- Closes the right end of a folded console and supports it from the machine's front post.
- Datum: the table's top front edge; distances forward and up. Outer face flush with the machine's side.
- Console's outer profile: from the table up to (3, 14), then (35, 14), (67, -27), (112, -27), (112, -46). Its sheet butts against this part's inner face. Its rear flange lies on the table, held by four M4 screws.
- A cover passes in front at 112 forward, and below, its inner surface at -79.5.
- Post: 40 mm square, front face at 0 forward, outer side flush with the machine's side. An 8 mm slot runs up its middle, with an M5 nut at height -65.
- Load: 200 N down at the front edge, all at this end in the worst case.
- The console's weld may shift this part by 0.5 mm.
- 20 needed a year.

The load acts 112 mm in front of the post, a moment of 200 x 112 = 22.4 Nm. It tries to turn the console's lower edge in towards the machine. I put the support as low as the cover allows: 65 mm below the table, the push on the post is 22400 / 65 = 345 N. It presses the tab against the post, so the M5 screw carries only the downward share.

The tab is 30 x 28 mm, bent inward from the same 1.52 mm DC01 sheet as the end plate, so there is no separate bracket. A relief above the tab lets it bend without tearing the plate.

The hole is 6.6 mm for an M5 screw, which takes up the weld's shift. The plate's upper edge follows the console's profile for a continuous weld. With its lower edge only 0.2 mm above the cover and its front edge touching it, a weld shift of 0.5 mm would make the plate foul the cover by 0.3 mm below or 0.5 mm in front. So the lower edge of plate and tab lies at -78.5, 1 mm above the cover, and the front edge at 111.5, 0.5 mm behind it. At the worst shift 0.5 mm is left below, and in front the edge just touches. It is cut by laser, bent, welded in and powder-coated with the console.

The part in FreeCAD (millimetres):

```python
"""Right ledge end. X runs back from the table's front edge, Y up from its top, and Z outward from the machine's side."""

import math
import FreeCAD as App
import Part
from FreeCAD import Vector

LEFT = Vector(-1, 0, 0)
CLEAR = {3: 3.4, 4: 4.5, 5: 5.5, 6: 6.6, 8: 9}
SHEET = 1.52
BEND_R = 1.5
BEND = SHEET + BEND_R
PROFILE = 40
FRAME_HI = 770
TABLE_T = 16
TABLE = FRAME_HI + TABLE_T
LEDGE_TOP, APRON_LO = (z - TABLE for z in (800, 705))
LEDGE_LEAN = 38
LEDGE_BROW, LEDGE_SHELF, LEDGE_FRONT = -35, -27, -112
END_TAB, END_SCREW_Z = (30, 28), 721 - TABLE
LEDGE_TOE = LEDGE_BROW - (LEDGE_TOP - LEDGE_SHELF) * math.tan(math.radians(LEDGE_LEAN))


def prism(placement, corners, height):
    """A raised outline; a third number at a corner rounds it."""
    points = [Vector(c[0], c[1], 0) for c in corners]
    bends = []
    for i, (corner, p) in enumerate(zip(corners, points)):
        if len(corner) == 2:
            bends.append([p])
            continue
        r = corner[2]
        back = (points[i - 1] - p).normalize()
        ahead = (points[(i + 1) % len(points)] - p).normalize()
        half = back.getAngle(ahead) / 2
        start = p + back * (r / math.tan(half))
        middle = p + (back + ahead).normalize() * (r / math.sin(half) - r)
        end = p + ahead * (r / math.tan(half))
        bends.append([start, middle, end])
    edges = []
    for i, bend in enumerate(bends):
        edges.append(Part.LineSegment(bends[i - 1][-1], bend[0]).toShape())
        if len(bend) == 3:
            edges.append(Part.Arc(*bend).toShape())
    solid = Part.Face(Part.Wire(edges)).extrude(Vector(0, 0, height))
    return solid.transformed(placement.toMatrix())


def make_left_ledge_end():
    """Its tab is screwed to the front post, and takes the weight of whoever leans on the ledge."""
    front, floor, (reach, high) = LEDGE_FRONT + 0.5, APRON_LO + SHEET + 1, END_TAB  # the weld's shift mustn't push it into the apron
    relief = [(-BEND - 2, floor), (-BEND - 2, floor + high + 2), (-0.5, floor + high + 2)]
    end = prism(App.Placement(), [*relief, (-0.5, LEDGE_TOP), (LEDGE_BROW, LEDGE_TOP, BEND), (LEDGE_TOE, LEDGE_SHELF, BEND_R), (front, LEDGE_SHELF, BEND), (front, floor, BEND)], SHEET)
    upright = App.Placement(Vector(0, floor + high, 0), App.Rotation(Vector(1, 0, 0), 90))
    tab = prism(upright, [(-10, 0), (0, 0, BEND), (0, reach), (-SHEET, reach), (-SHEET, SHEET, BEND_R), (-10, SHEET)], high)
    end = end.fuse(tab).removeSplitter()
    hole = Part.makeCylinder(CLEAR[6] / 2, SHEET, Vector(0, END_SCREW_Z, PROFILE / 2), LEFT)  # wide, for the weld's tolerance
    return end.cut(hole)


result = make_left_ledge_end().mirror(Vector(0, 0, 0), Vector(0, 0, 1))
Part.show(result)
```
